Inside the top of a hollow steel column, one piece at each side gives a crane jib something to be bolted to. From the column's centre, the side wall's inner face is at 153 mm, the front and back walls' inner faces are at 69 mm, and the inner corners have a radius of 8 mm. Three M12 screws per piece come from below, 132 mm out, at the centre and 47 mm to the front and back. A unit 217 mm wide must still be lowered between the two pieces. The jib tips forward with 1.0 kN m, shared by both. Yearly need: 200.

Each lug takes 0.5 kN m, tipping about its front edge. The rearmost screw is 116 mm from that edge and carries most, about 3.1 kN. Its lever to the welded side wall is 21 mm; over a 47 mm width of 20 mm plate that bends the steel with only 21 MPa. The thickness also keeps the joint face flat after welding.

A flat laser-cut block of S235 is enough, 42 × 138 mm, and it welds to the column. It stands 0.2 mm off the walls so that it drops in, and its two outer corners have a 9 mm radius to clear the column's 8 mm one. The inner edge lies 111 mm from the centre, which leaves 2.5 mm on each side of the unit that passes. The holes are 13.5 mm, to take up the scatter of welding.

CAD program (CadQuery, mm):

```python
"""Column head. One on each side; the weight support is lowered between them."""

import cadquery as cq

CLEAR = {3: 3.4, 4: 4.5, 5: 5.5, 6: 6.6, 8: 9, 10: 11, 12: 13.5}
COLUMN_HALF = 159
COLUMN_DEEP = 150
COLUMN_WALL = 6
OPENING_HALF = 111
JIB_BOLTS = [(x, y) for x in (-132, 132) for y in (28, 75, 122)]
HEAD_T = 20

half, wall = COLUMN_DEEP / 2 - COLUMN_WALL - 0.2, COLUMN_HALF - COLUMN_WALL - 0.2
lug = (
    cq.Workplane("XY", origin=(OPENING_HALF, -half, 0))
    .box(wall - OPENING_HALF, 2 * half, HEAD_T, centered=False)
    .edges("|Z and >X")
    .fillet(9)
    .faces(">Z")
    .workplane(origin=(0, 0, 0))
    .pushPoints([(x, y - COLUMN_DEEP / 2) for x, y in JIB_BOLTS if x > 0])
    .hole(CLEAR[12])
)

result = lug
```
